On a sheet store's lift, three cables must get from a junction box to a hanging energy chain behind it. The part that leads them also holds the chain's moving end. Distances run backward from the box's rear wall.

- The cables, 8, 6 and 6 mm thick, leave the box through a grommet that stands 3 mm proud.
- The carriage's flat side plate lies 20 mm beside the cables' line and ends at 180.
- The energy chain's end plate, 60 wide, has its near face at 372.5. It has a 32 mm hole on the cables' line. The middle of the hanging chain is at 395.
- A steel cam for the overtravel sensors sits on the side toward the rack, from 305 to 365. It must keep its place.
- Chain and cables weigh about 2 kg; allow for a snag of 200 N.
- Grinding dust; 20 a year.

Since the cables need cover and the chain's end needs a bracket, I let one tube be both. It is 40 x 40 x 5 mm S235, sawn square at both ends. The saw leaves the bore's edges sharp there, and the cables lie on them while the lift moves, so they are broken by 1 mm all round before the tube is welded. At the back the end plate's round hole cuts across the corners of the square bore, and the outer cables lie on its edge too: I ask the plate's designer to break that edge by 1 mm on both faces.

Half of 40 mm is the distance from the cables' line to the side plate, so the tube lies flat against the plate and is welded there without a spacer. Its flat side carries on behind the plate and gives the cam a seat. The 30 mm bore takes the three cables easily and is close to the end plate's 32 mm hole.

The tube is 357.5 mm long. It starts 15 mm behind the box, so the grommet stays free, and ends at the chain's plate. It overhangs the side plate by 192.5 mm. The chain's 20 N and a 200 N snag act at the chain's middle, 215 mm behind the side plate. They give 47 N m, or about 7 MPa, and bend the tube's end by only about 0.02 mm, so the cam won't shift.

The part in build123d (millimetres):

```python
"""Cable boom. z runs backward from its front end, 15 behind the box's rear wall.

BOOM_Y (that end) and ENERGY_Y (the chain's middle) count from a line 35 behind the same wall.
"""

from build123d import *

LINK_H = 35
ENERGY_Y = 360
HANGER_T = 5
BOOM = 40
BOOM_WALL = 5
BOOM_EDGE = 1  # broken round the bore at both ends, where the cables lie
BOOM_Y = -20
BOOM_L = ENERGY_Y - LINK_H / 2 - HANGER_T - BOOM_Y


def box_section(wide, high, wall, radius):
    with BuildSketch() as sketch:
        RectangleRounded(wide, high, radius)
        RectangleRounded(wide - 2 * wall, high - 2 * wall, radius - wall, mode=Mode.SUBTRACT)
    return sketch.sketch


with BuildPart() as boom:
    extrude(box_section(BOOM, BOOM, BOOM_WALL, BOOM_WALL + 1), amount=BOOM_L)
    chamfer([edge for end in boom.faces().filter_by(Axis.Z) for edge in end.inner_wires().edges()], BOOM_EDGE)

result = boom.part
```
